- Clamps the four cables of one motor axis side by side against a flat plate, so that no pull reaches their plugs.
- Cables: 6.8, 5, 5 and 4 mm in diameter, in that order, 14 mm apart, centred on the saddle.
- It must fit two kinds of place. One has M5 threads 71 mm apart, the other 78 mm apart, both centred on the cables, in plate 10 mm thick.
- One of the three in each machine hangs upside down. All of them ride at up to 12 m/s², and one at 26 m/s².
- The jackets must not be cut or crushed.
- 120 a year.

Each cable gets its own groove, because one flat bar would grip only the thickest. A groove is 0.4 mm wider than its cable and 0.3 mm shallower, so all four are squeezed alike when the saddle meets the plate. The plate then stops the screws from crushing them.

The two hole spacings are covered by one piece. Its fixing holes are slots 5.5 mm wide that run from 71 to 78 mm apart.

Acetal is smooth and softer than metal, which is kind to the jackets, and it mills cleanly with the grooves facing up. The body is 92 x 16 mm and 12 high, which leaves 5.5 mm over the deepest groove. An M5 x 20 screw then reaches 8 mm into the 10 mm plate.

CAD program (FreeCAD, mm):

```python
"""Cable saddle. Clamps the four lines of an axis side by side."""

import FreeCAD as App
import Part
from FreeCAD import Vector

CLEARANCE = {3: 3.4, 4: 4.5, 5: 5.5, 6: 6.6, 8: 9, 10: 11, 12: 14}  # ISO 273, but for M12
WIDE_HOLES = 71
TOP_PITCH = 26
SADDLE_L, SADDLE_W, SADDLE_H = 92, 16, 12
LINES = {"power": 6.8, "hall": 5, "encoder": 5, "limit": 4}  # cable diameters
LANE_PITCH = 14


def spaced(count, pitch):
    return [(k - (count - 1) / 2) * pitch for k in range(count)]


def slot(x0, x1, width, height):
    """A slot along x, with its end centres at x0 and x1."""
    r = width / 2
    wire = Part.Wire([
        Part.makeLine(Vector(x0, -r, 0), Vector(x1, -r, 0)),
        Part.Arc(Vector(x1, -r, 0), Vector(x1 + r, 0, 0), Vector(x1, r, 0)).toShape(),
        Part.makeLine(Vector(x1, r, 0), Vector(x0, r, 0)),
        Part.Arc(Vector(x0, r, 0), Vector(x0 - r, 0, 0), Vector(x0, -r, 0)).toShape(),
    ])
    return Part.Face(wire).extrude(Vector(0, 0, height))


GROOVES = dict(zip(LINES, spaced(len(LINES), -LANE_PITCH)))
SADDLE_PLAY, SADDLE_SQUEEZE = 0.4, 0.3
SADDLE_SCREWS = (WIDE_HOLES, 3 * TOP_PITCH)  # the two spacings of the M5 threads, 71 and 78; the slots span both

near, far = (spacing / 2 for spacing in SADDLE_SCREWS)
saddle = Part.makeBox(SADDLE_L, SADDLE_W, SADDLE_H, Vector(-SADDLE_L / 2, -SADDLE_W / 2, 0))
saddle = saddle.makeFillet(2, [e for e in saddle.Edges if e.BoundBox.ZLength > SADDLE_H / 2])
for x0, x1 in ((-far, -near), (near, far)):
    saddle = saddle.cut(slot(x0, x1, CLEARANCE[5], SADDLE_H))
for line, d in LINES.items():
    width = d + SADDLE_PLAY
    corner = Vector(GROOVES[line] - width / 2, -SADDLE_W / 2, 0)
    saddle = saddle.cut(Part.makeBox(width, SADDLE_W, d - SADDLE_SQUEEZE, corner))

result = saddle.removeSplitter()
Part.show(result)
```
